Each robot in a laboratory fleet needs its own number where staff can read it from the aisle. The sign goes on the flat, white powder-coated steel front of the cabinet.

Heights are from the floor, and distances run left from the front's centre line. The free field lies between 97 and 167 mm left. It starts above the rating plate, whose top edge is at 558, and ends at 660. The isolator's plate borders it on the right.

The front is wiped with disinfectant every day, and sleeves and trolleys brush past it. There must be no holes through the steel, since wiring lies behind it. The number changes with every robot, 50 a year.

This is a small flat sign that carries no load, so the choices are about wiping and snagging. It is cut from 0.76 mm 5052 aluminium sheet and painted light grey. Aluminium does not rust if the paint is scratched, and sheet this thin leaves little edge for a sleeve to catch.

The plate is 45 x 23 mm, with corners of 2 mm radius so that no sharp point can lift or scratch. Centred 125 mm left at a height of 578 mm, it stands 8 mm above the rating plate and well inside the free field.

It is glued on over its whole back, which needs no holes in the cabinet and leaves no gap for liquid. Since every number differs, a plain blank that is marked afterwards suits fifty a year.

CAD program (build123d, mm):

```python
"""Number plate, drawn flat about its own centre: z = 0 is its glued back, and y points up on the cabinet."""

import math
from build123d import *

LABEL_T = 0.76
LABELS = {"Switch plate": ((117, 81), (37, 582)), "Rating plate": ((58, 33), (125, 542)), "Number plate": ((45, 23), (125, 578))}
DOWN = (Align.CENTER, Align.CENTER, Align.MAX)


def outline(corners):
    """A face through corners (x, y); a third number rounds that corner or, if negative, chamfers it."""
    points, edges, ends = [Vector(c[0], c[1]) for c in corners], [], []
    for k, (corner, p) in enumerate(zip(corners, points)):
        size = corner[2] if len(corner) > 2 else 0
        back, on = (points[k - 1] - p).normalized(), (points[(k + 1) % len(points)] - p).normalized()
        half = math.radians(back.get_angle(on)) / 2
        leg = size / math.tan(half) if size > 0 else -size
        a, b = p + back * leg, p + on * leg
        ends.append((a, b))
        if size > 0:
            edges.append(Edge.make_three_point_arc(a, p + (back + on).normalized() * (size / math.sin(half) - size), b))
        elif size:
            edges.append(Edge.make_line(a, b))
    edges += [Edge.make_line(a[1], b[0]) for a, b in zip(ends, ends[1:] + ends[:1]) if (a[1] - b[0]).length > 1e-6]
    face = Face(Wire(edges))
    return face if face.normal_at().Z > 0 else -face


def prism(face, axis, start, end, mode=Mode.ADD):
    """Extrudes a section drawn in (y, z), (x, z) or (x, y) along x, y or z."""
    plane, way = {"x": (Plane.YZ, Vector(1, 0, 0)), "y": (Plane.XZ, Vector(0, 1, 0)), "z": (Plane.XY, Vector(0, 0, 1))}[axis]
    extrude(Pos(way * start) * (plane * face), end - start, dir=way, mode=mode)


def oblong(size, radius=0.0, centre=(0, 0)):
    return outline([(centre[0] + i * size[0] / 2, centre[1] + k * size[1] / 2, radius) for i, k in ((-1, -1), (1, -1), (1, 1), (-1, 1))])


def holes(places, d, depth):
    with Locations(*places):
        Cylinder(d / 2, depth, align=DOWN, mode=Mode.SUBTRACT)


size = LABELS["Number plate"][0]
radius = 2
t = LABEL_T
hole = 0.0
hole_at = (0, 0)

with BuildPart() as plate:
    prism(oblong(size, radius), "z", 0, t)
    if hole:
        holes([Pos(*hole_at, t)], hole, t)

result = plate.part
```
